- Keeps the two landing hoops of a crop-spraying drone from spreading at the front.
- It ends in two plastic sleeves of 20.25 mm bore, each 53 mm deep. Their floors face each other, 422 mm apart.
- In each sleeve one 3.5 x 9.5 mm tapping screw comes from the front, 38° below level, 31 mm from the floor.
- Load along it: 26 N when the loaded aircraft stands; allow about 80 N on landing.
- It hangs close to the crop and is hit by stones, mud and fertiliser.
- One an aircraft, 2,000 a year. It should add little to a craft that two people lift.

The sleeves call for a 20 mm round bar or tube, 422 mm long. A tube weighs far less than a bar, and stock 6061-T6 needs only a saw and a drilling jig.

I take a 1.5 mm wall. The metal area is 87 mm², so 80 N gives about 1 MPa. Strength along the tube therefore doesn't set the wall; the screws do, since they cut their thread in it and find little more than one turn. The tube weighs 99 g.

The 2.8 mm pilot holes go through the wall on the screws' side only, 31 mm from each end. The ends are sawn square and rest on the sleeves' floors, which fixes the hoops' spacing before the screws go in. Anodising protects the tube from fertiliser.

The model, in FreeCAD:

```python
"""Front brace. Origin in the middle of the tube, x along it. The screws come from -z, which on the aircraft points forward and 38° down."""

import FreeCAD as App
import Part
from FreeCAD import Vector

LEG_D = 25
BRACE_D = 20
BRACE_WALL = 1.5
BRACE_Z = 76
TOES, RAMP = ((221, -215), (236, 353)), (15, 153, 120)  # where the ramps leave the floor; their run inward, along and up
TEE_SEAT = 17
TEE_PIN = 48
X = Vector(1, 0, 0)
Z = Vector(0, 0, 1)
BOTH = (1, -1)


def tee_x(k):
    """Where brace k meets a hoop's ramp, along the brace."""
    return TOES[k][0] - RAMP[0] * (BRACE_Z - LEG_D / 2) / RAMP[2]


def brace_half(k):
    return tee_x(k) - TEE_SEAT


def brace_bores(k):
    return [Part.makeCylinder(2.8 / 2, 3, Vector(s * (brace_half(k) + TEE_SEAT - TEE_PIN), 0, -BRACE_D / 2), Z) for s in BOTH]


k = 1

half = brace_half(k)
start = Vector(-half, 0, 0)
tube = Part.makeCylinder(BRACE_D / 2, 2 * half, start, X)
tube = tube.cut(Part.makeCylinder(BRACE_D / 2 - BRACE_WALL, 2 * half, start, X))
for bore in brace_bores(k):
    tube = tube.cut(bore)

result = tube
Part.show(result)
```
